This front half of a pocket radio's case carries every part; X runs from the control end, Y up from mid height, Z back from the joint. The cover shares its outline (X 9–104 by 86 mm; X 0–36 by 69) and has a 1 mm skirt, a seat at Z 2.2, a 14 mm coin notch at X 56.5 in its bottom edge, and catch edges at X 30 and 83, Y ±40.3, Z 10; inside lie a 57 mm speaker at (70, 0), a 48.5×26.5×17.5 mm battery, foot at X 101.2, centre Y −24.4, front Z −7.4, its 4 mm snap connector at X 48.7–52.7, and a board at Z −4, screwed at (9.5, −2.5), (25.5, −34.5), (45.5, 23.5), (95.5, 31). Two 26 mm thumbwheels at X 14.5, Y 15.85 and −18.35, Z −11.1 to −6.2, must meet thumbs, not pockets, and show dials through 10×12×1 mm panes at X 23, under 0.4 mm aluminium plates, 27.6 and 22.6 mm wide, that end at X 32.7 and fold down the control end to Z −13; a wire ring pulls 50 N any way; 200,000 yearly, two side actions at most.

So many seats in one piece call for injection moulding, in black ABS with main walls of 2 to 2.4 mm. Guards round two recesses run out to X 0, while the wheel rims stop at X 1.5, so a flat surface cannot turn them. The wheel openings, Z −12.2 to −5.6, form where cavity and core shut at 3 degrees, without a slide.

The two side actions go to the snap barbs, at top and bottom. Each tab is 10 mm wide and about 1.2 mm thick, and bends 0.7 mm over 11 mm, about 1 % strain. A 1.2 mm lip stops on the cover's seat.

The speaker's locating ring rises to Z −7.4 under the battery as a cradle, helped by two cross ribs. Board bosses are 4.6 mm across and cored to the floor against sink marks.

The ring's lug is 2.4 mm thick with a 45 degree buttress. A forward pull of 50 N gives about 19 MPa beside its hole, half of ABS's yield.

The model, in CadQuery:

```python
"""Front shell."""

from math import radians, sin, tan
import cadquery as cq

HEIGHT, POD_HEIGHT, POD_OUT = 86, 69, 9
WIDTH = 104
WALL = 2
FRONT_Z, GUARD_Z, BACK_Z = -19, -21, 16.5
SEAM = 0.5  # half the groove between the shells
FRONT_TAPER = 6.5
GUARD_TAPER = 4
DRAFT, RIB_DRAFT, SHUT_DRAFT = 1, 0.6, 3
CORNER_R, EDGE_R, INSIDE_R = 1.6, 1, 0.6
SKIRT, LIP, LIP_Z, LIP_PLAY, LEAD_H, LEAD_ANGLE = 1, 1.2, 2.2, 0.2, 0.6, 35
RIM = SKIRT + LIP_PLAY + LIP
RIB_ROOT = 1.4
RIB_R = 0.3
FOOT_XS, FOOT_W, FOOT_Y = (14, 99), 2.4, HEIGHT / 2 + 0.1
FLOOR_Z = FRONT_Z + WALL
TUNING_BAY, VOLUME_BAY = (2.2, 29.5), (-29.5, -7.2)
BAY_X, SPINE_X, CHEEK_DRAFT = 33, 36, 3.5
PANEL_X, PANEL_Z, APRON_Z, SILL_Z = 4, -17, -12.2, -5.6
WINDOW_X, WINDOW_W, WINDOW_H, WINDOW_R = 23, 7, 9, 1
LENS_T = 1
LENS_LAP = 1.5
LENS_PLAY = 0.1
GATE_W, GATE_T, GATE_ROOM, GATE_PLAY = 2, 0.5, 0.8, 0.2  # the lens's gate, and the room beyond and under it
PLATE_BEND = 0.4
LUG_X, LUG_Y, LUG_R, LUG_HOLE, LUG_T = 14.5, 45.7, 4.6, 4.2, 2.4
TAB_XS, TAB_W, TAB_T, TAB_Y = (30, 83), 10, 1.2, 40.1
BARB, BARB_ANGLE, BARB_LAND, BARB_LEAD = 0.9, 55, 0.6, 2
CATCH_Y, CATCH_Z = TAB_Y + LIP_PLAY, 10  # the cover's edge on which a barb bears
COIN_W = 14
BARB_Z = CATCH_Z + (TAB_Y + BARB - CATCH_Y) / tan(radians(BARB_ANGLE))
COIN_X = sum(TAB_XS) / 2
SPEAKER_X = (SPINE_X + WIDTH) / 2
SPEAKER_D = 57
SEAT_PLAY = 0.2
SEAT_H = 2.5
GRILLE_D, SLOT_W, SLOT_PITCH, GRILLE_ROWS, GRILLE_BAR = 52, 1.6, 3.6, 13, 2
CELL_L = 48.5
CELL_W = 26.5
CELL_X, CELL_Y, CELL_Z, CELL_PLAY = 101.2, -24.4, -7.4, 0.3  # its foot is at the far wall
SNAP_T = 4
CELL_SIDES = (CELL_Y - CELL_W / 2 - CELL_PLAY, CELL_Y + CELL_W / 2 + CELL_PLAY)
CRADLE_XS, STOP_X, STOP_Y = (62, 92), CELL_X - CELL_L - SNAP_T - CELL_PLAY - RIB_ROOT / 2, -19.2
BOARD_Z = -4
BOSSES = {(9.5, -2.5): (0, 0), (25.5, -34.5): (8, -8), (45.5, 23.5): (-8, 19), (95.5, 31): (8, 12)}
BOSS_D = 4.6
PILOT_D = 1.75
TIE_Z = BOARD_Z - 2
LEDGE_X, LEDGE_Y = 97.5, 10
WHEEL_X = 14.5
TUNING_AT = (WHEEL_X, sum(TUNING_BAY) / 2)
VOLUME_AT = (WHEEL_X, sum(VOLUME_BAY) / 2)
WINDOWS = [(WINDOW_X, y) for x, y in (TUNING_AT, VOLUME_AT)]


def slope(height, angle):
    return abs(height) * tan(radians(angle))


def block(xs, ys, zs, taper, corner, edge=0, draft=DRAFT):
    """A round-cornered block that narrows from zs[0] to zs[1]: by draft in X and by taper in Y."""
    sections = [
        cq.Sketch()
        .rect(xs[1] - xs[0] - 2 * slope(z - zs[0], draft), ys[1] - ys[0] - 2 * slope(z - zs[0], taper))
        .vertices()
        .fillet(corner)
        .moved(cq.Location((sum(xs) / 2, sum(ys) / 2, z)))
        for z in zs
    ]
    body = cq.Workplane("XY").placeSketch(*sections).loft(ruled=True)
    if edge:
        body = body.faces(">Z" if zs[1] > zs[0] else "<Z").edges().fillet(edge)
    return body


def span(size, middle=0):
    return middle - size / 2, middle + size / 2


def seam_block(inset, zs, angle=0):
    """The case's outline at the seam, drawn in by inset; it narrows by angle from zs[0] to zs[1]."""
    body = cq.Workplane("XY")
    for start, end, height in ((POD_OUT, WIDTH, HEIGHT), (0, SPINE_X, POD_HEIGHT)):
        body = body.union(
            block((start + inset, end - inset), span(height - 2 * inset), zs, angle, INSIDE_R, draft=angle)
        )
    return body


def rib(xs, ys, top):
    """A drafted rib on the front shell's floor."""
    return block(sorted(xs), sorted(ys), (FLOOR_Z, top), RIB_DRAFT, RIB_R, draft=RIB_DRAFT)


def fins(corners, xs, width, zs):
    """A section in Y and Z, once at each of xs; the flanks are drafted from zs[0] to zs[1]."""
    section = cq.Workplane("YZ").polyline(corners).close().extrude(WIDTH)
    body = cq.Workplane("XY")
    for x in xs:
        body = body.union(section.intersect(block(span(width, x), span(HEIGHT), zs, 0, RIB_R, draft=RIB_DRAFT)))
    return body


def pockets(width, height, corner, depth):
    """A round-cornered pocket at each dial window, from the panel inwards."""
    return (
        cq.Workplane("XY", origin=(0, 0, PANEL_Z))
        .pushPoints(WINDOWS)
        .rect(width, height)
        .extrude(depth)
        .edges("|Z")
        .fillet(corner)
    )


def window(more, depth):
    """The dial window's outline, grown by more."""
    return pockets(WINDOW_W + 2 * more, WINDOW_H + 2 * more, WINDOW_R + more, depth)


def feet(seam_z, end_z):
    """Two low runners that level the sloping bottom of a shell."""
    runners = cq.Workplane("XY")
    for x in FOOT_XS:
        runners = runners.union(block(span(FOOT_W, x), (-FOOT_Y, 2 * WALL - FOOT_Y), (seam_z, end_z), 0, RIB_R))
    return runners


def bay_mouth(bay, more=0):
    """A recess's limits at the tips of the guards."""
    return span(bay[1] - bay[0] + 2 * (more + slope(GUARD_Z - SILL_Z, CHEEK_DRAFT)), sum(bay) / 2)


def front_outside():
    """The front shell's outer shape, solid."""
    body = (
        block((POD_OUT, WIDTH), span(HEIGHT), (-SEAM, FRONT_Z), FRONT_TAPER, CORNER_R, EDGE_R)
        .union(block((0, SPINE_X), span(POD_HEIGHT), (-SEAM, GUARD_Z), GUARD_TAPER, CORNER_R, EDGE_R / 2))
        .union(feet(-SEAM, FRONT_Z + EDGE_R + 0.5))
    )

    # A recess for each plate, which runs on down the end to the sill
    recess = cq.Workplane("XY")
    for bay in (TUNING_BAY, VOLUME_BAY):
        recess = recess.union(block((-5, BAY_X), bay_mouth(bay), (GUARD_Z, SILL_Z), CHEEK_DRAFT, CORNER_R))
    apron = PANEL_X - slope(PANEL_Z - APRON_Z, DRAFT)
    panel = (
        cq.Workplane("XZ", origin=(0, HEIGHT / 2, 0))
        .polyline([(PANEL_X, PANEL_Z), (SPINE_X, PANEL_Z), (SPINE_X, 0), (apron - slope(APRON_Z, SHUT_DRAFT), 0),
                   (apron, APRON_Z)])
        .close()
        .extrude(HEIGHT)
        .edges(cq.selectors.NearestToPointSelector((PANEL_X, 0, PANEL_Z)))
        .fillet(PLATE_BEND + 0.1)
    )
    body = body.cut(recess.cut(panel))

    # A rebate for each lens
    body = body.cut(window(LENS_LAP + LENS_PLAY, LENS_T))
    # A pocket in each side of it takes the gate's vestige, whichever way round the lens lies
    body = body.cut(
        pockets(WINDOW_W + 2 * (LENS_LAP + GATE_ROOM), GATE_W + 2 * GATE_ROOM, INSIDE_R, GATE_T + GATE_PLAY)
    )

    # Strap lug; its far side is a 45 degree buttress
    touch = LUG_R * sin(radians(45))
    lug = (
        cq.Workplane("XY", origin=(LUG_X, LUG_Y, -SEAM))
        .moveTo(touch, touch)
        .threePointArc((0, LUG_R), (-LUG_R, 0))
        .lineTo(-LUG_R, -LUG_R)
        .lineTo(LUG_R + 2 * touch, -LUG_R)
        .close()
        .moveTo(0, 0)
        .circle(LUG_HOLE / 2)
        .extrude(-LUG_T)
    )
    return body.union(lug)


room = block(
    (POD_OUT + RIM, WIDTH - RIM), span(HEIGHT - 2 * RIM), (-SEAM, FLOOR_Z), FRONT_TAPER, INSIDE_R
).union(
    block((RIM, SPINE_X - WALL), span(POD_HEIGHT - 2 * RIM), (-SEAM, GUARD_Z + WALL), GUARD_TAPER, INSIDE_R)
)
# The wall follows each recess as a panel and an apron
for bay in (TUNING_BAY, VOLUME_BAY):
    for x, z in ((BAY_X + WALL, PANEL_Z + WALL), (PANEL_X + WALL, APRON_Z)):
        room = room.cut(block((-5, x), bay_mouth(bay, WALL), (GUARD_Z, z), CHEEK_DRAFT, INSIDE_R))

shell = front_outside().cut(room)

# Lip with a lead-in, broken at the snap tabs and behind the coin notch
lip = (
    seam_block(RIM - LIP, (-SEAM, LIP_Z - LEAD_H))
    .union(seam_block(RIM - LIP, (LIP_Z - LEAD_H, LIP_Z), LEAD_ANGLE))
    .cut(seam_block(RIM, (-SEAM, LIP_Z)))
    .cut(cq.Workplane("XY").pushPoints([(x, 0) for x in TAB_XS]).box(TAB_W + 3, HEIGHT, 2 * LIP_Z))
    .cut(cq.Workplane("XY", origin=(COIN_X, -HEIGHT / 2, 0)).box(COIN_W, 3 * RIM, 2 * LIP_Z))
)
shell = shell.union(lip)

# Snap tabs with a steep catching face, each on a pad that runs out into the sloping wall
crest, tip = TAB_Y + BARB, BARB_Z + BARB_LAND + BARB_LEAD
tabs = fins([(TAB_Y - TAB_T - 0.2, FLOOR_Z - 0.5), (TAB_Y - 0.5, FLOOR_Z - 0.5), (HEIGHT / 2 - 1.5, -SEAM), (TAB_Y, -SEAM),
             (TAB_Y, BARB_Z - slope(BARB, 90 - BARB_ANGLE)), (crest, BARB_Z), (crest, BARB_Z + BARB_LAND), (TAB_Y, tip),
             (TAB_Y - TAB_T + 0.1, tip)], TAB_XS, TAB_W, (FRONT_Z, BACK_Z))
shell = shell.union(tabs).union(tabs.mirror("XZ"))

# Grille and dial windows
slots = cq.Workplane("XY", origin=(SPEAKER_X, 0, FLOOR_Z))
for row in range(GRILLE_ROWS):
    y = (row - GRILLE_ROWS // 2) * SLOT_PITCH
    length = ((GRILLE_D / 2) ** 2 - y ** 2) ** 0.5 - GRILLE_BAR / 2
    slots = slots.pushPoints([(x, y) for x in span(length + GRILLE_BAR)]).slot2D(length, SLOT_W)
shell = shell.cut(slots.extrude(-WALL, taper=DRAFT))
shell = shell.cut(window(2 * LENS_PLAY, WALL))

# Speaker seat and ribs
seat, rise, wall_y = SPEAKER_D / 2 + SEAT_PLAY, CELL_Z - FLOOR_Z, -HEIGHT / 2
speaker_at = cq.Vector(SPEAKER_X, 0, FLOOR_Z)
# Under the battery the seat rises as a cradle
ribs = cq.Workplane(
    obj=cq.Solid.makeCone(seat + RIB_ROOT, seat + RIB_ROOT - slope(rise, RIB_DRAFT), rise, speaker_at)
).cut(block((0, 2 * WIDTH), (CELL_SIDES[1] - 1, HEIGHT), (CELL_Z, FLOOR_Z + SEAT_H), DRAFT, RIB_R))
# Two cross ribs with a step at the wall, and a stop for the battery's snap
for x in CRADLE_XS:
    ribs = ribs.union(rib(span(RIB_ROOT, x), (wall_y, CELL_SIDES[1] - 1), CELL_Z))
    ribs = ribs.union(rib(span(RIB_ROOT, x), (wall_y, CELL_SIDES[0]), -SEAM))
ribs = ribs.union(rib(span(RIB_ROOT, STOP_X), (wall_y, STOP_Y), -SEAM))
# Ribs that brace the bosses, and a ledge under the board's far end
for (x, y), (along, across) in BOSSES.items():
    if along:
        ribs = ribs.union(rib((x, x + along), span(RIB_ROOT, y), TIE_Z))
        ribs = ribs.union(rib(span(RIB_ROOT, x), (y, y + across), TIE_Z))
ribs = (
    ribs.union(rib((LEDGE_X, WIDTH), span(RIB_ROOT, LEDGE_Y), BOARD_Z))
    .cut(cq.Workplane(obj=cq.Solid.makeCone(seat, seat + slope(FLOOR_Z, RIB_DRAFT), -FLOOR_Z, speaker_at)))
    .intersect(
        block((POD_OUT, WIDTH - WALL / 2), span(HEIGHT - WALL), (-SEAM, FRONT_Z), FRONT_TAPER, CORNER_R)
    )
)
shell = shell.union(ribs)

# Board bosses, cored to the floor on which they stand
for at, reach in BOSSES.items():
    floor = FLOOR_Z if any(reach) else GUARD_Z + WALL
    post = BOARD_Z - floor
    foot = cq.Vector(*at, floor)
    boss = cq.Solid.makeCone(BOSS_D / 2 + slope(post, RIB_DRAFT), BOSS_D / 2, post, foot)
    pilot = cq.Solid.makeCone(PILOT_D / 2 - slope(post, RIB_DRAFT), PILOT_D / 2, post, foot)
    shell = shell.union(cq.Workplane(obj=boss)).cut(cq.Workplane(obj=pilot))

result = shell
```
